- Purpose: closes the rear of a robot's gear case and carries three servo motors, whose pinions reach into the case.
- Datum: the roll axis, at the case's rear face; positions are (across, up) in mm.
- Motors at (0, 122), (67.3, −9.5) and (−67.3, −9.5). Each has a 110 mm pilot 4 high, a 130 mm square flange 16 thick, and four M8×30 screws on a 145 mm circle.
- Pinions enter with their motors: 92 mm across at the top, 72 at the sides.
- Case: M6 threads at (±99, −75), (±110, 69), (±76, 125) and (±33, 177); 6 mm pins, a round one at (−88, 90) and a diamond one at (88, 90), standing 6 mm proud.
- A shaft on the datum axis ends in a 24 × 6 mm bearing, which must be free to slide.
- A shelf lies 190 mm above the axis.
- Motor torque: 13.5 N m peak each. Grease inside, dust outside.
- Yearly need: 300.

Three gear centres depend on this plate, so the pilots, pin holes and bearing seat are machined in a flat casting. Sand-cast A356 comes with the three large openings already in it. It is also light, which counts on a moving arm.

The plate is 16 mm thick. An M8×30 through the 16 mm flange then has 14 mm of thread in aluminium, 1.75 times its diameter. The threads run right through the plate, since a blind hole for 14 mm of screw would be 16.5 mm deep with its run-out. Six of the twelve open into the grease, which could creep out along a dry thread and under the screw's head. The motor screws therefore go in with a sealing thread locker, of medium strength so that they still come out. Liquid gasket seals the flat joints, with the case on one face and with the three motor flanges on the other. Both are renewed whenever a joint is opened.

Each opening is about 2 mm larger in radius than its pinion, so a motor comes off with its pinion on. The motor flanges lie 1.5 to 4.7 mm apart and cover some of the case screws. Those screws therefore sit in counterbores 7 mm deep, and the plate goes on before the motors.

Two pins locate the plate on the case. The shaft's bearing has a seat 0.02 mm loose and 1.5 mm deeper than the bearing, so that it can slide as the shaft grows. The outline is about 276 by 275 mm, with its upper corners cut away.

The model, in build123d:

```python
"""Motor plate. X points into the case, Y across and Z up; the brief's datum lies at (116, 0, 210)."""

import math
from dataclasses import dataclass
from types import SimpleNamespace as Sizes
from build123d import *

LOWER_ARM = 870
ELBOW_RISE = 210
ZERO_PIN = 8
SHOULDER_ZERO = (8, 194)
ELBOW_ZERO_R = 140
STOCK = 3
LEAD = 0.5  # lead-in chamfer
PIN_ROOM = 0.5  # over a locating pin that is pressed to the floor of its hole
FLOAT = 0.02  # in the seat of a bearing that slides as its shaft grows
DRILL_POINT = 140
PITCH = {3: 0.5, 4: 0.7, 5: 0.8, 6: 1, 8: 1.25, 10: 1.5, 12: 1.75, 14: 2, 16: 2, 20: 2.5}
CLEAR = {3: 3.4, 4: 4.5, 5: 5.5, 6: 6.6, 8: 9, 10: 11, 12: 13.5, 14: 15.5, 20: 22}
HEAD = {3: (5.5, 2.5), 4: (7, 3), 5: (8.5, 4), 6: (10, 5), 8: (13, 6), 10: (16, 8), 12: (18, 10), 14: (21, 12), 20: (30, 17)}  # ISO 4762: head, key
KEY_GRIP = 0.02  # a shaft's keyway is P9, and grips its key
BEARING = {6801: (12, 21, 5), 6901: (12, 24, 6), 6001: (12, 28, 8), 6202: (15, 35, 11), 6203: (17, 40, 12), 6204: (20, 47, 14), 6005: (25, 47, 12), 6207: (35, 72, 17),
           6806: (30, 42, 7), 6906: (30, 47, 9), 6810: (50, 65, 7), 6010: (50, 80, 16), 6812: (60, 78, 10), 6820: (100, 125, 13)}
SHOULDER_SEAT = -28
ARM_HOLE_D = 62
ARM_HOLES = [(317, -120, 22), (609, -144, 18)]
ARM_PAD_Y, ARM_PADS = -270, (345, 625)  # harness pads on the far side
ARM_HOLDER = (672, -208, 116)
ARM_BOSSES = {"shoulder": (212, -103, 72), "elbow": (LOWER_ARM - ELBOW_ZERO_R, -130, 30)}  # x, y and width of the bosses of the zero holes
HUB_PILOT, HUB_DISH, HUB_FLOOR = 4, 6, (26, 22)  # at the shoulder, at the elbow
ELBOW_SEAT = -32
MOTOR_X = 100
CASE_X = 116
CASE_TOP = ELBOW_RISE + 187
SIDE_MOTOR_DROP = 8  # degrees below the forearm axis
CENTRE_SUN = (2, 60)
SHOULDER_PINION, ELBOW_PINION = (1.5, 18), (1, 17)
ROLL_PINION, ROLL_WHEEL, WRIST_GEAR = (2, 44), (2, 78), (2, 34)
SWIVEL_RV = Sizes(d=340, flange=36, body=296, back=18, front=76, out=260, high=86, pcd=318, n=16, screw=12, bore=82, out_screw=14, crank=(2, 40), sun=CENTRE_SUN, ratio=35)
SHOULDER_RV = Sizes(d=325, flange=34, body=284, back=20, front=62, out=250, high=72, pcd=304, n=16, screw=12, bore=56, out_screw=12, crank=(1.5, 63), sun=SHOULDER_PINION, ratio=141)
ELBOW_RV = Sizes(d=221, flange=26, body=186, back=16, front=44, out=168, high=54, pcd=204, n=12, screw=10, bore=38, out_screw=8, crank=(1, 68), sun=ELBOW_PINION, ratio=161)
BEND_RV = Sizes(d=164, flange=22, body=130, back=6, front=36, out=104, high=40, pcd=148, n=12, screw=6, bore=46, out_screw=6, spigot=64, shaft=20, key=6, ratio=79)
TWIST_RV = Sizes(d=130, flange=28, body=104, back=8, front=34, out=94, high=39, pcd=117, n=12, screw=6, bore=30, out_screw=6, spigot=50, shaft=14, key=5, ratio=59)
SMALL = Sizes(name="Small", flange=130, body=124, lobe=80, pilot=110, pcd=145, bolt=8, tie=(53, 30), tie_screw=5, stator=106, gap=70, rotor=25, front=6204, rear=6203, spring=(33.2, 39.6, 0.5),
              seal=(20, 35, 7), end=16, tip=-55, key=(5, 20), end_screw=6, brake=78, brake_room=106, brake_bore=14, brake_key=(5, 12), socket=16, plug=21, socket_flange=30, socket_y=-22, leads=43, connector="M17 6")
MOTOR_PILOT = 4
X, Y, Z = Vector(1, 0, 0), Vector(0, 1, 0), Vector(0, 0, 1)


def facing(way, at=(0, 0, 0), x_dir=None):
    return Plane(origin=at, x_dir=x_dir or (Y if abs(way.X) > 0.9 else X), z_dir=way)


def polar(radius, angle):
    return radius * math.cos(math.radians(angle)), radius * math.sin(math.radians(angle))


def on(plane, points, z=0):
    return [plane.from_local_coords((x, y, z)) for x, y in points]


def bolt_circle(pcd, count, start=None):
    return [polar(pcd / 2, (180 / count if start is None else start) + k * 360 / count) for k in range(count)]


def corners(width, depth, x=0, y=0):
    return [(x + i * width / 2, y + j * depth / 2) for i, j in ((-1, -1), (1, -1), (1, 1), (-1, 1))]


def centres(gear, mate):
    return gear[0] * (gear[1] + mate[1]) / 2


def outline(points):
    """A polygon; a third number rounds that corner."""
    with BuildSketch() as sketch:
        with BuildLine():
            Polyline(*[p[:2] for p in points], close=True)
        make_face()
        for x, y, radius in (p for p in points if len(p) == 3):
            fillet(sketch.vertices().sort_by_distance((x, y, 0))[0], radius)
    return sketch.sketch


def revolved(points, plane=Plane.XY):
    """A half section of (radius, z) turned about the plane's normal."""
    with BuildPart() as part:
        with BuildSketch(Plane(plane.origin, plane.x_dir, -plane.y_dir)):
            add(outline(points))
        revolve(axis=Axis(plane.origin, plane.z_dir))
    return part.part


def rod(d, z0, z1, plane=Plane.XY):
    return revolved([(0, z0), (d / 2, z0), (d / 2, z1), (0, z1)], plane)


def slab(sketch, z0, z1, plane=Plane.XY):
    with BuildPart() as part:
        with BuildSketch(plane.offset(z0)):
            add(sketch)
        extrude(amount=z1 - z0)
    return part.part


def tapered(sections, plane=Plane.XY):
    """A ruled loft through (z, sketch) pairs."""
    with BuildPart() as part:
        for z, sketch in sections:
            with BuildSketch(plane.offset(z)):
                add(sketch)
        loft(ruled=True)
    return part.part


@dataclass
class Cut:
    kind: str  # face, seat, pocket, groove, drill, ream, tap or keyway
    at: list  # points on the finished face
    way: Vector  # out of the metal
    d: float
    depth: float = 0
    over: float = 0  # metal above the face that goes too
    length: float = 0  # of an oblong face or a keyway
    island: float = 0  # a spigot that a face leaves standing
    rise: float = 0  # that spigot's height
    bore: float = 0  # in which a groove lies
    bevel: float = 0  # round a pocket's mouth
    pitch: float = 0
    jig: bool = False  # in a jig the drill has a point of 118 degrees, and the reamer goes down to it

    def __post_init__(self):
        self.at = [Vector(p) for p in (self.at if isinstance(self.at, list) else [self.at])]
        if self.kind == "tap":
            self.pitch = self.pitch or PITCH[self.d]

    @property
    def drill(self):
        """Diameter and full depth of the drilled hole."""
        return {"tap": (round(self.d - self.pitch + 0.01, 1), self.depth + 2 * self.pitch), "ream": (self.d - 0.2, self.depth + 1)}.get(self.kind, (self.d, self.depth))

    @property
    def slot(self):
        return self.d - KEY_GRIP

    def room(self):
        r = self.d / 2
        if self.kind == "keyway":
            with BuildSketch() as slot:
                SlotOverall(self.length, self.slot, rotation=90)
            return slab(slot.sketch, -self.depth, 1)
        if self.kind == "face" and self.length:
            return slab(outline(corners(self.length, self.d)), 0, self.over)
        if self.kind == "face":
            edge = self.island / 2
            middle = [(0, self.rise), (edge - LEAD, self.rise), (edge, self.rise - LEAD), (edge, 0)] if edge else [(0, 0)]
            return revolved([*middle, (r, 0), (r, self.over), (0, self.over)])
        if self.kind == "seat":
            return revolved([(0, -self.depth), (r, -self.depth), (r, -LEAD), (r + LEAD, 0), (0, 0)])
        if self.bevel:
            return revolved([(0, -self.depth), (r, -self.depth), (r, -self.bevel), (r + self.bevel + self.over, self.over), (0, self.over)])
        if self.kind in ("pocket", "groove"):
            return rod(self.d, -self.depth, self.over)
        core, deep = self.drill
        tip, end = (118, deep) if self.jig else (DRILL_POINT, self.depth)
        step = [(core / 2, -end)] * (end < deep) + [(r, -end)] * (core < self.d)
        return revolved([(0, -deep - core / 2 / math.tan(math.radians(tip / 2))), (core / 2, -deep), *step, (r, self.over), (0, self.over)])


def machine(cuts):
    """Takes the features from the piece that is being built."""
    for cut in cuts.values():
        room = cut.room()
        with Locations(*[facing(cut.way, p).location for p in cut.at]):
            add(room, mode=Mode.SUBTRACT)


def faced(at, way, d, over=12, **more):
    return Cut("face", at, way, d, over=over, **more)


def floating_seat(number, room):
    _, d, width = BEARING[number]
    return d + FLOAT, width + room


def counterbored(name, at, way, screw, sunk, through):
    return {name + " counterbores": Cut("pocket", at, way, HEAD[screw][0] + 1.5, sunk), name: Cut("drill", [Vector(p) - way * sunk for p in at], way, CLEAR[screw], through - sunk + 0.5)}


def motor_seat(name, mount, size, thread):
    return {name + " pilot": Cut("seat", mount.origin, mount.z_dir, size.pilot, MOTOR_PILOT + 1), name + " screws": Cut("tap", on(mount, bolt_circle(size.pcd, 4)), mount.z_dir, size.bolt, thread)}


def zero_hole(at, way, jig=True):
    return Cut("ream", at, way, ZERO_PIN, 7, over=1, jig=jig)


def output_holes(unit):
    """The screws of a reducer's output; a solid carrier has them in three groups between its cranks."""
    if unit is SHOULDER_RV or unit is ELBOW_RV:
        outer, inner = (108, 82) if unit is SHOULDER_RV else (72, 55)
        return [polar(r, group + a) for group in (60, 180, 300) for r, a in ((outer, -18), (outer, 0), (outer, 18), (inner, 9), (inner, -9))]
    if unit is BEND_RV or unit is TWIST_RV:
        radius, angles = (43, (45, 75, 105, 135)) if unit is BEND_RV else (38, (50, 70, 110, 130))
        return [polar(radius, half + a) for half in (0, 180) for a in angles]
    return bolt_circle(215, 12) if unit is SWIVEL_RV else bolt_circle(104, 10)


ARM_HUBS = {"shoulder": (facing(Y, (0, SHOULDER_SEAT - SHOULDER_RV.high, 0)), SHOULDER_RV, HUB_FLOOR[0], 141),
            "elbow": (facing(Y, (LOWER_ARM, ELBOW_SEAT - ELBOW_RV.high, 0)), ELBOW_RV, HUB_FLOOR[1], 108)}  # carrier's face, reducer, floor, outer radius
ARM_CLIPS = [(ARM_PADS[0] - 10, ARM_PAD_Y, 20), (ARM_PADS[1] + 10, ARM_PAD_Y, 20)]
DUCT_SCREWS = [(x, ARM_PAD_Y, z) for x in (ARM_PADS[0] + 10, ARM_PADS[1] - 10) for z in (-47, 47)]
ARM_CUTS = {"core holes": Cut("pocket", ARM_HOLES, Y, ARM_HOLE_D, 28, over=4.5, bevel=4),
            **{end + " zero boss": faced((x, y, 0), Y, d + 22, 6) for end, (x, y, d) in ARM_BOSSES.items()},
            "shoulder zero": Cut("ream", (SHOULDER_ZERO[1], ARM_BOSSES["shoulder"][1], -SHOULDER_ZERO[0]), Y, 12, 12, jig=True),
            "elbow zero": zero_hole((*ARM_BOSSES["elbow"][:2], 0), Y)}
for end, (hub, unit, floor, radius) in ARM_HUBS.items():
    ARM_CUTS |= {end + " hub face": faced(hub.offset(HUB_PILOT).origin, Y, 2 * radius + 8),
                 end + " pilot": Cut("seat", hub.offset(HUB_PILOT).origin, Y, unit.out, HUB_PILOT),
                 end + " pinion room": Cut("pocket", hub.origin, Y, 40, 11),
                 end + " screws": Cut("drill", on(hub, output_holes(unit)), Y, CLEAR[unit.out_screw], floor + 1),
                 end + " screw floor": faced(hub.offset(-floor).origin, -Y, unit.out - 8, 5),
                 end + " grease": Cut("tap", on(hub, [polar(32, 120), polar(32, 240)], HUB_DISH - floor), -Y, 6, floor + 7)}
ARM_CUTS |= {"harness pads": faced([(x, ARM_PAD_Y, 0) for x in ARM_PADS], -Y, 130, length=60),
             "clips": Cut("tap", ARM_CLIPS, -Y, 6, 12),
             "duct screws": Cut("tap", DUCT_SCREWS, -Y, 5, 10),
             "holder boss": faced(ARM_HOLDER, Z, 60, 6),
             "holder screw": Cut("tap", ARM_HOLDER, Z, 10, 18)}
ROLL_AXIS = facing(X, (0, 0, ELBOW_RISE))
PINION_AT = {"roll": (0, centres(ROLL_PINION, ROLL_WHEEL)), "bend": polar(centres(WRIST_GEAR, WRIST_GEAR), -SIDE_MOTOR_DROP), "twist": polar(centres(WRIST_GEAR, WRIST_GEAR), 180 + SIDE_MOTOR_DROP)}
WRIST_MOUNTS = {axis: facing(-X, on(ROLL_AXIS, [at], MOTOR_X)[0], Z if axis == "twist" else Y) for axis, at in PINION_AT.items()}
CASE_SCREWS = [(hand * y, z) for hand in (1, -1) for y, z in ((99, -75), (110, 69), (76, 125), (33, 177))]
CASE_DOWELS = [(-88, 90), (88, 90)]
MOTOR_PLATE_T = CASE_X - MOTOR_X
MOTOR_PLATE_CUTS = {"case face": faced((CASE_X, 0, 255), X, 310, length=296),
                    "shaft bearing seat": Cut("seat", ROLL_AXIS.offset(CASE_X).origin, X, *floating_seat(6901, 1.5)),
                    "dowels": Cut("ream", on(ROLL_AXIS, CASE_DOWELS, CASE_X), X, 6, 6 + PIN_ROOM),
                    "motor face": faced((MOTOR_X, 0, 255), -X, 310, length=296),
                    **counterbored("case screws", on(ROLL_AXIS, CASE_SCREWS, MOTOR_X), -X, 6, 7, MOTOR_PLATE_T)}
for axis, mount in WRIST_MOUNTS.items():
    MOTOR_PLATE_CUTS |= motor_seat(axis + " motor", mount, SMALL, MOTOR_PLATE_T + 3)  # right through: the screws go in with sealing thread locker, which keeps the grease in


def motor_plate_skin():
    def rim(g):
        half = [(138 - g, 122 + g, 12), (138 - g, 270 - g, 20), (68 - g, CASE_TOP - g, 8)]
        return outline(half + [(-y, z, r) for y, z, r in half[::-1]])
    with BuildPart() as skin:
        add(tapered([(MOTOR_X - STOCK, rim(1)), (CASE_X + STOCK, rim(0.2))], facing(X)))
        for axis, radius in (("roll", 48), ("bend", 38), ("twist", 38)):
            add(revolved([(0, 5), (radius + 1, 5), (radius, -22), (0, -22)], WRIST_MOUNTS[axis]), mode=Mode.SUBTRACT)
    return skin.part


def point(frame, *at):
    return [round(v, 4) for v in (frame * Pos(Vector(*at))).position]


def toward(frame, way):
    return [round(v, 7) for v in (frame * Pos(way)).position - frame.position]


def end(copy, by, frame, at=(0, 0, 0), out=Z, row=Y, **more):
    return {"on": copy, "by": by, "at": point(frame, at), "out": toward(frame, out), "row": toward(frame, row), **more}


with BuildPart() as plate:
    add(motor_plate_skin())
    machine(MOTOR_PLATE_CUTS)

result = plate.part
```
